At the rear edge of a drone's nose hatch, a frame must keep the hull in shape where the upper shell closes overhead. The hatch's seam runs over the frame: above a height of about 350 the shell covers only the rear 2 mm of a 4 mm frame's edge, and the hatch lies over the front. Heights are from the ground, widths from the centreline. Inside, the hull runs from height 181 to 373 and is about 210 mm wide at height 252, where a 1 mm joining strip covers the seam from 245 to 259 and needs room to be slid in from above. Two batteries reach through the frame on a tray 132 mm wide, whose underside is at 200. They stand 75 mm high on this 4 mm tray, and rise another 62 mm to come out. On each side power and signal leads pass 82 mm out, between heights 220 and 280. A leg block behind the frame passes on about 560 N in a level landing, centred 38 mm out on both sides. We build 100 a year.

Most of this frame is opening, so the work is to keep a sound ring around it. I cut it by laser from 4 mm plywood, bonded to both shells. Overhead only the rear 2 mm of its edge takes glue; the front 2 mm stays clean, so that the hatch seats and opens.

The battery opening is 132.4 mm wide. It runs from height 200 to 343: tray, pack and lift, with 2 mm to spare. About 30 mm of wood remains above it and 19 mm below. Each bundle of leads gets an upright slot of 14 × 68 mm with round ends, which leaves 8.8 mm of wood towards the batteries. Notches at the seam clear the joining strip, and continue upward so that it can be slid in.

The landing loads the lower web most. With 280 N on each side, 28 mm inside the opening's edge, the web sees about 280 × 28/241 = 33 MPa. That is high for plywood, and the bonded leg block has to share it. A landing on one foot is harsher and is to be tested.

CAD program (CadQuery, mm):

```python
"""Ring frame."""

import math
import cadquery as cq

SIDES = (1, -1)  # left, right
GLUE = 0.2  # bond line of the shells
PLY = 4
FAR = 2000
HULL_WALL = 1.5
PARTING = 252  # the widest line, where the two shells meet
HULL_DRAFT = 0.025
STRIP_T, HULL_STRIP = 1, [(-335, 8), (-250, 14), (520, 14), (840, 9), (1204, 7)]  # joining strip behind the seam: y and width
HULL = [  # y, half width, belly, back, fullness above and below
    (-364, 3, 250, 254, 2, 2), (-361, 13, 241, 263, 2, 2), (-352, 25, 230, 275, 2, 2.1), (-335, 38, 218, 287, 2.1, 2.2),
    (-300, 54, 206, 304, 2.2, 2.4), (-250, 70, 197, 323, 2.3, 2.7), (-150, 91, 187, 349, 2.5, 3.1), (-50, 103, 181, 368, 2.7, 3.4),
    (50, 108, 178, 378, 3, 3.6), (180, 108, 178, 380, 3.2, 3.6), (300, 103, 178, 376, 3.2, 3.6), (400, 94, 178, 370, 3, 3.4),
    (520, 76, 192, 360, 2.7, 2.8), (660, 56, 211, 347, 2.4, 2.4), (840, 40, 226, 331, 2.2, 2.2), (1000, 30, 233, 317, 2.2, 2.2),
    (1240, 17, 239, 301, 2.2, 2.2)]
RING_FRAME_Y = 6
BATTERY_FRAME_TOP = 262
TRAY_Z, TRAY_HALF = 200, 66
CABLE_X, CABLE_Z, CABLE_SLOT = 82, 250, (14, 68)  # cable way along each wall
PACK = (63, 195, 75)
PACK_LIFT = BATTERY_FRAME_TOP + 4 - TRAY_Z - PLY


def even(rows, count, weight=2):
    """Rows at even steps, on curves that pass through the given ones and never overshoot them."""
    steps = [math.hypot(b[0] - a[0], weight * max(abs(v - u) for u, v in zip(a[1:], b[1:]))) for a, b in zip(rows, rows[1:])]
    rates = [[(v - u) / h for u, v in zip(a, b)] for a, b, h in zip(rows, rows[1:], steps)]
    slopes = [rates[0], *([2 * p * q / (p + q) if p * q > 0 else 0 for p, q in zip(a, b)] for a, b in zip(rates, rates[1:])), rates[-1]]
    out = []
    for i in range(count):
        s, k = i * sum(steps) / (count - 1), 0
        while k < len(steps) - 1 and s > steps[k]:
            s, k = s - steps[k], k + 1
        t, h = s / steps[k], steps[k]
        out.append([(1 + 2 * t) * (1 - t) ** 2 * a + t * (1 - t) ** 2 * h * p + t * t * (3 - 2 * t) * b + t * t * (t - 1) * h * q
                    for a, b, p, q in zip(rows[k], rows[k + 1], slopes[k], slopes[k + 1])])
    return out


def half_outline(row, side, mid, draft):
    """Seventeen evenly spaced points over (side 1) or under (-1) the widest line of a section."""
    y, half, z0, z1, above, below = row
    high, power = (z1 - mid, above) if side > 0 else (z0 - mid, below)
    turns = [k * math.pi / 400 for k in range(401)]
    rise = [math.sin(t) ** (2 / power) if 0 < k < 400 else 0 for k, t in enumerate(turns)]
    fine = [((half - draft * abs(high) * r) * math.copysign(abs(math.cos(t)) ** (2 / power), math.cos(t)), mid + high * r) for t, r in zip(turns, rise)]
    run = [0]
    for a, b in zip(fine, fine[1:]):
        run.append(run[-1] + math.dist(a, b))
    points, i = [], 0
    for s in (run[-1] * k / 16 for k in range(17)):
        while i < 399 and run[i + 1] <= s:
            i += 1
        x, z = (a + (b - a) * (s - run[i]) / (run[i + 1] - run[i]) for a, b in zip(fine[i], fine[i + 1]))
        points.append(cq.Vector(x, y, z))
    return points


def sections(rows, count, side, inset=0, mid=0, draft=0, weight=2):
    """The upper or lower curves of a body along Y, inset from its surface."""
    grid = [half_outline(row, side, mid, draft) for row in even(rows, count, weight)]
    curves = []
    for k, ring in enumerate(grid):
        points = []
        for j, p in enumerate(ring):
            along = grid[min(k + 1, count - 1)][j] - grid[max(k - 1, 0)][j]
            across = ring[j + 1] - ring[j - 1] if 0 < j < 16 else cq.Vector(0, 0, side if j == 0 else -side)
            q = p - along.cross(across).normalized() * (side * inset)
            points.append(q + along * ((points[0].y - q.y) / along.y) if points else q)
        step = (points[1] - points[0]).Length
        ends = [cq.Vector(-draft, 0, up * side).normalized() * step for up in SIDES]
        curves.append(cq.Edge.makeSpline(points, tangents=ends, parameters=list(range(17)), scale=False))
    return curves


def body(rows, count, inset=0, mid=0, draft=0, weight=2):
    pairs = zip(*(sections(rows, count, side, inset, mid, draft, weight) for side in SIDES))
    return cq.Solid.makeLoft([cq.Wire.assembleEdges(pair) for pair in pairs])


HULL_SECTIONS = 52
LINING = HULL_WALL + GLUE  # what is bonded inside the shells lies this far under the outside
hull_inside = body(HULL, HULL_SECTIONS, LINING, PARTING, HULL_DRAFT)


def on_hull(start, toward):
    """Where a line from inside meets the hull, with the normal there."""
    start, toward = cq.Vector(start), cq.Vector(toward)
    line = cq.Edge.makeLine(start, start + toward * FAR).intersect(hull_inside)
    hit = max(line.Vertices(), key=lambda v: (v.Center() - start).dot(toward))
    face = min(hull_inside.Faces(), key=lambda f: f.distance(hit))
    return hit.Center(), face.normalAt(hit.Center())


def strip_width(y):
    k = min(max(sum(row[0] <= y for row in HULL_STRIP), 1), len(HULL_STRIP) - 1)
    (y0, w0), (y1, w1) = HULL_STRIP[k - 1], HULL_STRIP[k]
    return w0 + (w1 - w0) * (y - y0) / (y1 - y0)


def strip_line(inset=0):
    """Plan of the left joining strip, whose two edges lie against the shells."""
    (y0, _), (y1, _), points = HULL_STRIP[0], HULL_STRIP[-1], []
    for y in (y0 + (y1 - y0) * (k / 28) ** 1.5 for k in range(29)):
        point, normal = min((on_hull((0, y, PARTING + s * strip_width(y) / 2), (1, 0, 0)) for s in SIDES), key=lambda hit: hit[0].x)
        points.append(cq.Vector(point.x, y, 0) - cq.Vector(normal.x, normal.y, 0).normalized() * inset)
    return cq.Edge.makeSpline(points)


def strip_notch(y0, y1):
    """Room for the strip, and above it for its way in over the lower shell's edge: x, lower and upper z."""
    slab = cq.Solid.makeBox(FAR, y1 - y0, FAR, cq.Vector(0, y0, -FAR / 2))
    x = min(v.Center().x for v in strip_line(STRIP_T).intersect(slab).Vertices())
    half = max(strip_width(y0), strip_width(y1)) / 2
    return x - GLUE, PARTING - half - GLUE, PARTING + half + STRIP_LIFT + GLUE


STRIP_LIFT = max(width for _, width in HULL_STRIP) / 2 + 0.3


def frame_outline(y):
    """The inside of the hull at the narrower face of a frame, drawn in the XZ plane."""
    station = y if y < 180 else y + PLY
    cut = cq.Face.makePlane(FAR, FAR, cq.Vector(0, station, 0), cq.Vector(0, -1, 0)).intersect(hull_inside)
    return cut.Faces()[0].translate(cq.Vector(0, -station, 0))


blank = cq.Solid.extrudeLinear(frame_outline(RING_FRAME_Y), cq.Vector(0, PLY, 0))
tray_height = PLY + PACK_LIFT + PACK[2] + 2
notch_x, notch_z0, notch_z1 = strip_notch(RING_FRAME_Y, RING_FRAME_Y + PLY)
notch_width = 10

result = (
    cq.Workplane("XZ")
    .newObject([blank])
    .pushPoints([(0, TRAY_Z + tray_height / 2)])
    .rect(2 * (TRAY_HALF + GLUE), tray_height)
    .cutBlind(-PLY)
    .pushPoints([(s * CABLE_X, CABLE_Z) for s in SIDES])
    .slot2D(CABLE_SLOT[1], CABLE_SLOT[0], 90)
    .cutBlind(-PLY)
    .pushPoints([(s * (notch_x + notch_width / 2), (notch_z0 + notch_z1) / 2) for s in SIDES])
    .rect(notch_width, notch_z1 - notch_z0)
    .cutBlind(-PLY)
)
```
